- Needed: 400 a year, for surgical locking pliers. It sets the grip by pushing on a toggle link, and gloved fingers turn it.
- Datum: centre of its tip, screw right home; z toward the hand.
- Link: an open seat, 4 mm in diameter, round the tip. The link tilts between 25° and 47° to the screw, and the seat must let the screw draw straight out.
- Body: a 5 mm steadying bore at z = 22 to 24, and an M6 × 1 thread from z = 71.4 to the end face at 81.4. That face is about 12 mm square.
- The screw must stop positively in this position, since going further would overload the jaws.
- Working travel: 8 mm back from there, with 6 mm of thread still engaged. Beyond that it unscrews completely for washing.
- Thrust: 4.7 kN at worst.
- It sees alkaline washing and steam at 134 °C.

The thrust goes through a ball tip of 3.9 mm, which lets the link tilt. Behind it the neck is 3.4 mm, so that it clears the seat's edges; there the stress is 4700 / 9.1 = 520 MPa. That calls for hardened steel, and 420 stainless at 48 HRC yields at about 1350 MPa.

The stem is 4.5 mm and passes the 5 mm bore freely. As a pin-ended strut of 71 mm it would buckle at about 8 kN, so it is safe even without help from the bore.

The thread is 13.5 mm long. It engages 8 mm when home and still 6 mm after 8.7 mm of travel. An 8 mm collar behind it meets the body's end face and is the stop. It also keeps the knob 1.4 mm clear of the body.

The knob is 12 mm across and 13 mm long, knurled for wet gloves. Everything is round, so it is turned from bar in one piece, on a sliding-head lathe, whose guide bush steadies the bar beside the tool. A tailstock would need a centre hole in the ball.

CAD program (OpenSCAD, mm):

```openscad
// Adjusting screw.

$fn = 96;

BODY_END = 143;
SCREW_Y = -1.6;
THREAD_D = 6;
CRANK = 29;
TOGGLE_PIN = [16.5, -10.8];
LINK = 50.3;
SOCKET_D = 4;
OVER_CENTRE = 0.4;  // locked, the link's pin lies so far past dead centre

// the rim is finely knurled, and drawn plain
KNOB_D = 12;
KNOB_L = 13;
KNOB_GAP = 5;
KNOB_CHAMFER = 0.6;

BALL_D = SOCKET_D - 0.1;
NECK_D = 3.4;
NECK_L = 4.5;
STEM_D = 4.5;
THREAD_L = 13.5;
RELIEF_L = 2;

// meets the body's end before the grip can overload the jaws
COLLAR_D = 8;
COLLAR_L = 1.4;

// HEEL and KNOB_GAP are for a screw so far behind the setting at which
// the locked jaws just touch a 5.5 mm rod, not right home
SET = 2.2;
ARM = norm(TOGGLE_PIN);
LOCKED_SPAN = sqrt(ARM^2 - OVER_CENTRE^2) + sqrt(LINK^2 - OVER_CENTRE^2);
HEEL = [sqrt(LOCKED_SPAN^2 - (CRANK - SCREW_Y)^2) + SET, SCREW_Y];
SHANK = BODY_END + KNOB_GAP - HEEL[0];
COLLAR = SHANK - COLLAR_L;
THREAD_FROM = COLLAR - RELIEF_L - THREAD_L;
THREAD_TO = COLLAR - RELIEF_L;

ball = BALL_D / 2;
neck = NECK_D / 2;
stem = STEM_D / 2;
crest = THREAD_D / 2;
knob = KNOB_D / 2;
c = KNOB_CHAMFER;
top = SHANK + KNOB_L;
throat = acos(neck / ball);  // angle at which the ball runs into the neck

module screw() {
    steps = ceil($fn * (throat + 90) / 360);
    rotate_extrude()
        polygon(concat(
            [for (i = [0 : steps])
                let (a = -90 + (throat + 90) * i / steps)
                ball * [cos(a), sin(a)]],
            [
                [neck, NECK_L],
                [stem, NECK_L + stem - neck],
                [stem, THREAD_FROM],
                [crest, THREAD_FROM + crest - stem],
                [crest, THREAD_TO],
                [stem, THREAD_TO],
                [stem, COLLAR],
                [COLLAR_D / 2, COLLAR],
                [COLLAR_D / 2, SHANK],
                [knob - c, SHANK],
                [knob, SHANK + c],
                [knob, top - c],
                [knob - c, top],
                [0, top]
            ]
        ));
}

screw();
```
